- Carries the bristles of a side brush that sweeps dirt from walls toward the middle of a cleaning robot.
- Heights are above the floor, on the brush's vertical axis.
- Shaft from above: 5.96 mm, its tip at 21 mm. A flat 1.5 mm from the axis runs up to 38 mm. A groove 4.8 mm across lies between 23.8 and 26.4 mm.
- A fixed 14 mm boss surrounds the shaft down to 39.4 mm; the drive case begins at 49 mm.
- Bristles come as bundles of 5.6 x 2.6 mm, 55 mm long. Tips must touch the floor at least 80 mm from the axis.
- 100 rpm; 0.3 N m in normal use, 0.6 N m when jammed.
- Staff change brushes without tools.
- Wet grit, hair and table legs.
- Two per robot, 2,400 a year.

Changing by hand suggests a snap fit. The bore's lower end has a lip of 5.1 mm that springs into the shaft's groove. A 2.4 mm slit lets it open, and ramps both ways let it go on and come off.

Torque goes through the flat. The slit splits the bore into two springy halves up to 33 mm, so only the whole 5 mm above it counts. At 0.6 N m the force is about 0.6 / 0.0017 = 350 N on 2.6 x 5 mm, or 27 MPa on average and 54 MPa at the edge. Moist PA6 yields at about 45 MPa, so a jam presses the edge in. Once it yields over the full 2.6 mm, the flat carries 45 x 2.6 x 5 x 1.3 = 760 N mm. It therefore holds 0.6 N m, but with little to spare, and frequent jams will loosen its fit. In normal use the stress is half as high, which PA6 stands. It is also tough enough for the snap and for knocks.

A 34 mm rim rises round the fixed boss to 48.5 mm, 0.5 mm below the case, which leaves hair little way in.

Seven arms, 8 x 4.6 mm, slope down and out to 44 mm from the axis. The hub is injection moulded round the bundles, which sit about 8 mm deep in the arms. From there the bristles run down to the floor at about 87 mm.

The model, in FreeCAD:

```python
"""Brush hub."""

import math
import FreeCAD as App
import Part
from FreeCAD import Vector

BOTH = (-1, 1)
DRAFT = 1
BRUSH_R = 87
TUFTS = 7
BRUSH_HUB_D = 34
BRUSH_HUB_Z = (26, 48.5)
ARM_LINE = ((15, 28.5), (25, 25), (33, 18), (45, 14.2))  # middle line of a brush arm
TUFT = (5.6, 2.6)
UP = Vector(0, 0, 1)


def poly(*points):
    """A closed outline in the XZ plane; a third number rounds that corner."""
    corners = []
    for i, p in enumerate(points):
        a, b, c = (Vector(q[0], 0, q[1]) for q in (points[i - 1], p, points[(i + 1) % len(points)]))
        if len(p) > 2 and p[2]:
            u, w = (a - b).normalize(), (c - b).normalize()
            half = u.getAngle(w) / 2
            run = p[2] / math.tan(half)
            corners.append((b + u * run, b + (u + w).normalize() * (p[2] / math.sin(half) - p[2]), b + w * run))
        else:
            corners.append((b,))
    edges = []
    for here, following in zip(corners, corners[1:] + corners[:1]):
        if len(here) == 3:
            edges.append(Part.Arc(*here).toShape())
        if (following[0] - here[-1]).Length > 1e-6:
            edges.append(Part.makeLine(here[-1], following[0]))
    return Part.Face(Part.Wire(edges))


def bent(points, t, r):
    """Section of a folded strip along its middle line, with inner bend radius r."""
    line = [Vector(p[0], p[1], 0) for p in points]
    ways = [(b - a).normalize() for a, b in zip(line, line[1:])]
    faces = []
    for hand in BOTH:
        face = []
        for p, u, w in zip(line, ways[:1] + ways, ways + ways[-1:]):
            q = p + Vector(-(u + w).y, (u + w).x, 0) * (hand * t / 2 / (1 + u.dot(w)))
            turn = u.cross(w).z * hand
            face.append((q.x, q.y, 0 if abs(turn) < 1e-9 or not r else r if turn > 0 else r + t))
        faces.append(face)
    return poly(*faces[0], *faces[1][::-1])


def prism(section, width):
    """Extrudes an XZ outline to a width centred on y = 0."""
    return section.translated(Vector(0, -width / 2, 0)).extrude(Vector(0, width, 0))


def turned(profile):
    """Revolves a half section (radius, height) about z."""
    return poly(*profile).revolve(Vector(0, 0, 0), UP, 360)


def rectangle(length, width, z):
    """A centred rectangular wire at height z."""
    x, y = length / 2, width / 2
    return Part.makePolygon([Vector(-x, -y, z), Vector(x, -y, z), Vector(x, y, z), Vector(-x, y, z), Vector(-x, -y, z)])


BRUSH_FLAT = 1.5
BRUSH_FLAT_Z = 38
BRUSH_GROOVE = (23.8, 26.4)


def tuft_section():
    (r0, z0), (r1, z1) = ARM_LINE[2:]
    return bent([(r0 + 3, z0 + 3 * (z1 - z0) / (r1 - r0)), (BRUSH_R - 0.4, 1.25)], TUFT[1], 0)


def make_tuft():
    return prism(tuft_section(), TUFT[0])


(z0, z1), r, web = BRUSH_HUB_Z, BRUSH_HUB_D / 2, BRUSH_FLAT_Z - 2
low, high = BRUSH_GROOVE

flat = prism(poly((BRUSH_FLAT + 0.7, low + 0.2), (4, low + 0.2), (4, BRUSH_FLAT_Z), (BRUSH_FLAT + 0.18, BRUSH_FLAT_Z), (BRUSH_FLAT + 0.04, low + 0.9)), 8)
flat = flat.common(Part.makeCylinder(7.6 / 2, BRUSH_FLAT_Z - low, Vector(0, 0, low)))

hub = turned([(r, z0), (r, z0 + 4), (r - 0.3, z1), (r - 2.1, z1), (r - 2.5, BRUSH_FLAT_Z), (0, BRUSH_FLAT_Z), (0, low + 0.2), (4.3, low + 0.2), (4.6, web), (r - 2.4, web), (r - 2.1, z0)])

arm = prism(bent([(r - 1.5, ARM_LINE[0][1]), *ARM_LINE[1:]], 4.6, 3), TUFT[0] + 2.4)
arm_end = ARM_LINE[-1][0] - 1
arm = arm.cut(Part.makeBox(BRUSH_R - arm_end, 10, z1, Vector(arm_end, -5, 0)))
arm = arm.cut(make_tuft())
for k in range(TUFTS):
    hub = hub.fuse(arm.rotated(Vector(0, 0, 0), UP, 360 * k / TUFTS))
hub = hub.removeSplitter()

# flatted bore, whose slit end snaps into the shaft's groove, with a ramp each way
depth = BRUSH_FLAT_Z - (high - 0.2)
hub = hub.cut(Part.makeCone(6.28 / 2 - depth * math.tan(math.radians(0.6)), 6.28 / 2, depth, Vector(0, 0, high - 0.2)))
hub = hub.cut(turned([(0, low), (3.2, low), (2.55, low + 0.65), (2.55, low + 1.1), (3, high - 0.2), (0, high - 0.2)]))
hub = hub.fuse(flat).removeSplitter()

depth = web - low - 3
narrowing = 2 * depth * math.tan(math.radians(DRAFT))
slit = Part.makeLoft([rectangle(2.4, 12, low), rectangle(2.4 - narrowing, 12 - narrowing, low + depth)], True, True)
hub = hub.cut(slit).removeSplitter()

result = hub
Part.show(result)
```
